The hitch of a driverless tugger has two level steel lugs, each 4 mm thick and 16 mm apart, with the drawbar's 8 mm thick eye between them on a vertical hitch pin. Four of these parts, all alike, bridge the lugs. Two limit the drawbar's swing: at worst the vehicle's full 545 N acts sideways on the drawbar, 335 mm from the hitch pin, and the eye's neck strikes the part 28.7 mm from the hitch pin. The other two stop the eye in line with the pin's hole when someone pushes the drawbar in. The lugs' holes are cut 0.2 mm over the part's size and placed to suit it. It lives indoors, in dust and damp; 120 are needed a year.

By leverage the neck strikes with 545 × 335/28.7 = 6.4 kN, and that sets the diameter.

I use 10 mm round bar, plug-welded into both lugs. Taken as fixed at both ends over the 16 mm gap, it sees 6,400 × 16/8 = 12.8 N m on 98 mm³, or 130 MPa. Mean shear is 41 MPa over two sections. S235 covers both and welds well. At 8 mm the bending stress would be about 255 MPa, past yield.

The welded pins also tie the lugs together, so that a blow can't spread them.

The length is 23 mm. The lugs measure 24 mm over their outer faces, so each end sits 0.5 mm deep and leaves a recess for the weld.

Bright bar is already round and to size, so it is only sawn. It is coated together with the hitch after welding.

CAD program (OpenSCAD, mm):

```openscad
// Stop pin. Plug-welded in both lugs, which it ties together.

$fn = 96;

PLATE = 4;
TAB_SINK = 0.5;
LUG_GAP = 16;
STOP_D = 10;

STOP_L = LUG_GAP + 2 * (PLATE - TAB_SINK);

cylinder(d = STOP_D, h = STOP_L);
```
